One of the two flat rolls in a lithium iron phosphate cell needs its positive electrode. Datum: centre of the roll's foot; x along the roll, y across it, z up.

- Room for the roll: 170.3 x 34.3 mm.
- Wound with it: an anode strip 0.12 mm thick, from z = 1 to 183.7, with one more turn inside and one outside; two separators of 0.016 mm, which also close the roll with a 0.16 mm skin.
- The anode must overlap the cathode by about 1 mm at each edge.
- The coated strip is 0.175 mm thick and stores 2.5 mAh/cm² on each face.
- Capacity: at least 140 Ah.
- Current: 140 A, and 250 A for 30 s, into an aluminium plate of 42 x 56 mm centred at x = -45, y = 17.1, underside at z = 191.2. Keep 8 mm clear round the plate's centre for another weld.
- 1,000,000 a year.

Each turn takes 0.175 + 0.12 + 2 x 0.016 = 0.327 mm. Half the roll's thickness, less the skin and the anode's two extra turns, leaves 16.75 mm. That is room for 50 turns and a small eye.

The strip is aluminium foil coated on both faces and wound flat, since aluminium is stable at the cathode's potential. The coat runs from z = 2 to 182.7, 1 mm inside the anode at each edge. About 16.3 m of strip gives 5.9 m² of coat, or 147 Ah.

Two tabs a turn are cut from the foil's bare edge. A hundred foils of 0.015 mm gather into a bundle 1.5 mm thick and 40 mm wide. Its 60 mm² carries 2.3 A/mm², and 4.2 at the peak.

The bundle folds over in a half circle to reach the plate's underside. It laps the plate by 14 mm, from y = -9.9 to 4.1, so it stays 13 mm from the plate's centre.

CAD program (OpenSCAD, mm):

```openscad
// Cathode B.

$fn = 96;

WIDTH = 173.7;
THICK = 71.7;
HEIGHT = 204.8;
POLE_PITCH = 90;
POLE_TOP = 5.4;  // heights count from the lid's top face
PLUS_X = -POLE_PITCH / 2;
FILM = 0.1;
CAN_W = WIDTH - 4 * FILM;
CAN_T = THICK - 2 * FILM;
WALL = 0.8;  // drawn without ironing, so the floor is as thick as the walls
LID = 2;
CAN_Z = POLE_TOP - HEIGHT + FILM;
PAD_H = 1;
RECESS = 0.3;  // coined under the lid; centres each retaining ring
RING = 2.5;
RING_Z = PAD_H - LID + RECESS;
PLAY = 0.5;
CORE_W = CAN_W - 2 * (WALL + PLAY + 2 * FILM);
CORE_T = CAN_T - 2 * (WALL + PLAY + FILM);
TRAY = 1.2;
TRAY_Z = -LID - 0.2;
CUP_H = TRAY_Z - RING_Z + RING;  // the lower insulator seats on the retaining rings, clear of the lid
RIM_H = 0.5;  // only the rim of each cup can touch the connector, far from the weld
STEM_PROUD = 0.3;  // beyond that rim, so that the connector seats on the stem for welding
LINK_Z = TRAY_Z - CUP_H - TRAY - RIM_H - STEM_PROUD;
AL_LINK = 1.5;
TAB_W = 40;
TAB_Y = 27;
TAB_FOOT = 24;
TAB_LAP = 14;
TAB_Z = LINK_Z - 7;
TAB_RISE = 1;
TAB_ROOT = 0.5;
SPACER = 0.5;
CORE_Z = CAN_Z + WALL + SPACER + FILM;
ROLL_H = TAB_Z - TAB_RISE - CORE_Z;
TURNS = 50;
GROUP = 10;  // every ten turns of the spiral are drawn as one closed turn
RUN_OUT = 1;  // further turns of anode inside the first turn of cathode, and outside the last
// strips with their coats
CATHODE = 0.175;
ANODE = 0.12;
SEPARATOR = 0.016;
OVERHANG = 1;
AL_FOIL = 0.015;
AL_TAB = 2 * TURNS * AL_FOIL;
PITCH = GROUP * (CATHODE + ANODE + 2 * SEPARATOR);
ROLL_R = (CORE_T - 2 * FILM) / 4;
SKIN_R = ROLL_R - GROUP * SEPARATOR;  // under the separator's closing turns
EYE_R = SKIN_R - 2 * RUN_OUT * ANODE - PITCH * TURNS / GROUP;
FLAT = CORE_W - 2 * (FILM + ROLL_R);  // the straight run between the round ends

eps = 0.01;

// One electrode's hundred limp foil tabs, folded under the connector, as a solid strip
module tab_bundle(thickness, link) {
    r = (LINK_Z - link - TAB_Z) / 2;
    rotate([90, 0, 90])
        linear_extrude(TAB_W, center = true) {
            difference() {
                translate([0, r]) circle(r);
                translate([0, r]) circle(r - thickness);
                translate([-2 * r, -r]) square([2 * r, 4 * r]);
            }
            // the foot sinks into the root of the tabs
            translate([-TAB_FOOT, -eps]) square([TAB_FOOT, thickness + eps]);
            translate([-TAB_LAP, 2 * r - thickness]) square([TAB_LAP, thickness]);
        }
}

module slot(r) {
    hull()
        for (x = [-FLAT / 2, FLAT / 2])
            translate([x, 0]) circle(r);
}

// Section of flat turns, from radius r outward.
module band(r, build) {
    difference() {
        slot(r + build);
        slot(r);
    }
}

// Inner radius of the k-th band of a strip, wound flat over the strips under it.
function turn_r(k, under) = EYE_R + RUN_OUT * ANODE + k * PITCH + GROUP * under;

// The bands of one strip of a roll.
module turns(under, thickness) {
    for (k = [0 : TURNS / GROUP - 1])
        band(turn_r(k, under), GROUP * thickness);
}

// A coated strip, narrower than the separator; tabs cut from its bare edge are gathered above the roll.
module electrode(under, thickness, inset, tab_x) {
    strip_t = 2 * (turn_r(TURNS / GROUP - 1, under) + GROUP * thickness);

    translate([0, 0, inset])
        linear_extrude(ROLL_H - 2 * inset)
            turns(under, thickness);

    translate([0, 0, ROLL_H - inset - eps])
        linear_extrude(inset + TAB_RISE + eps)
            intersection() {
                turns(under, thickness);
                translate([tab_x, 0]) square([TAB_W, CORE_T], center = true);
            }

    translate([0, 0, ROLL_H + TAB_RISE - TAB_ROOT])
        linear_extrude(TAB_ROOT)
            translate([tab_x, 0]) square([TAB_W, strip_t], center = true);

    translate([tab_x, TAB_Y - ROLL_R, ROLL_H + TAB_RISE])
        children();
}

module cathode_a() {
    electrode(ANODE / 2 + SEPARATOR, CATHODE, 2 * OVERHANG, PLUS_X)
        tab_bundle(AL_TAB, AL_LINK);
}

mirror([0, 1, 0]) cathode_a();
```
